This is the undriven half of a drone's ball-shaped camera head, which tilts from -180 to 87 degrees in a yoke. From the ball's centre, x along the tilt axis toward the motor, y along the view and z up with the head level, the other half meets it at x = 0, with a rim recess 56.5 mm across and 1.5 mm deep and screw pilots at y = -2, z = 20 and -20. The yoke's inner face is at x = -26, with a recess 26 mm across round the axis down to x = -32; the seat above clears a radius of 29.8 mm, and a bearing of 7 mm bore runs from x = -32 to -34.5. A 2 mm pin in the yoke, 9.5 mm below the axis, reaches to x = -28.3 and can serve as a stop; a camera plate 39.6 mm across fills the front from y = 17.5 to 20. Light rain reaches it, and 200 are made a year.

The shell has to enclose the cameras, carry one end of the tilt axis and protect the leads from overwinding. It is half a ball of 29 mm radius with a 1.6 mm wall, cut flat at x = -25.5 to clear the yoke by 0.5 mm.

A lip 1.5 mm long enters the other half's recess with 0.1 mm of gap, which lines up the halves and slows rain. Two screws in deep counterbores draw them together.

The stub's end is 6.7 mm in the 7 mm bearing. That play is deliberate: it is glued once the head runs true on its motor, so printing errors don't strain the axis. A 4 mm bore runs through the stub.

A 3 mm rib beside the stub meets the yoke's pin about 31 degrees past either end of travel. PA12 powder printing makes shell, stub and rib in one piece.

CAD program (build123d, mm):

```python
"""Idler shell. Its stub has room in the bearing, and is glued there in line with the tilt motor."""

from build123d import *

PILOT_22 = 1.7
SCREW_FLOOR = 1.4  # the wall under a sunk head
PAN_RANGE = (-168, 181)
TILT_RANGE = (-180, 87)
BALL_R, BALL_FLAT, FACE_Y, FACE_R, FACE_T = 29, 25.5, 20, 21, 2.5
ARM_SEAT = 32
HEAD_SCREWS = [(-2, -20), (-2, 20)]
AXIS_BOLTS = 9.5
BOND = 0.1


def rod(d, a, b):
    a, b = Vector(a), Vector(b)
    return Solid.make_cylinder(d / 2, (b - a).length, Plane(a, z_dir=b - a))


def block(xs, ys, zs):
    return Solid.make_box(max(xs) - min(xs), max(ys) - min(ys), max(zs) - min(zs), Plane((min(xs), min(ys), min(zs))))


def one(part):
    """The piece without the crumbs that a cut leaves."""
    return max(part.solids(), key=lambda s: s.volume)


PEG_ANGLE, RIB_ANGLE = (-90 - sum(travel) / 2 - 180 for travel in (PAN_RANGE, TILT_RANGE))  # the stops past both ranges, which guard the leads


def head_shell(side):
    """Half of the ball, open to the front for the camera carrier. The halves meet in a lap, and two screws draw them together."""
    with BuildPart() as shell:
        add(Solid.make_sphere(BALL_R, Plane.YZ) & block((-BALL_FLAT, BALL_FLAT), (-40, FACE_Y), (-40, 40)))
        add(Solid.make_sphere(BALL_R - 1.6, Plane.YZ) & block((1.6 - BALL_FLAT, BALL_FLAT - 1.6), (-40, FACE_Y - FACE_T - 1.2), (-40, 40)), mode=Mode.SUBTRACT)
        add([rod(2 * FACE_R - 2.2, (0, FACE_Y - FACE_T, 0), (0, 30, 0)), rod(2 * FACE_R - 5, (0, 0, 0), (0, 30, 0))], mode=Mode.SUBTRACT)
        lap = rod(2 * BALL_R - 1.6 + 0.1 * side, (-1, 0, 0), (1.5, 0, 0)) & block((-2, 2), (-40, 12 + 0.1 * side), (-40, 40))
        add(block((-40, 0), (-40, 40), (-40, 40)).fuse(lap), mode=Mode.SUBTRACT if side > 0 else Mode.INTERSECT)
        add([rod(5.5 if side > 0 else 6.6, (0, y, z), (side * BALL_R, y, z)) & Solid.make_sphere(BALL_R - 0.8, Plane.YZ) for y, z in HEAD_SCREWS])
        bores = [(PILOT_22, 0, 7)] if side > 0 else [(2.5, 0, -BALL_R), (4.6, -SCREW_FLOOR, -BALL_R)]
        add([rod(d, (a, y, z), (b, y, z)) for y, z in HEAD_SCREWS for d, a, b in bores], mode=Mode.SUBTRACT)
    return shell.part


with BuildPart() as shell:
    add(head_shell(-1))
    add([rod(8, (1 - BALL_FLAT, 0, 0), (-ARM_SEAT, 0, 0)), rod(7 - 3 * BOND, (-ARM_SEAT, 0, 0), (-ARM_SEAT - 3, 0, 0))])
    add(Rot(RIB_ANGLE, 0, 0) * block((0.5 - BALL_FLAT, 0.6 - ARM_SEAT), (0, AXIS_BOLTS + 2), (-1.5, 1.5)))
    add(rod(4, (-20, 0, 0), (-40, 0, 0)), mode=Mode.SUBTRACT)

result = one(shell.part)
```
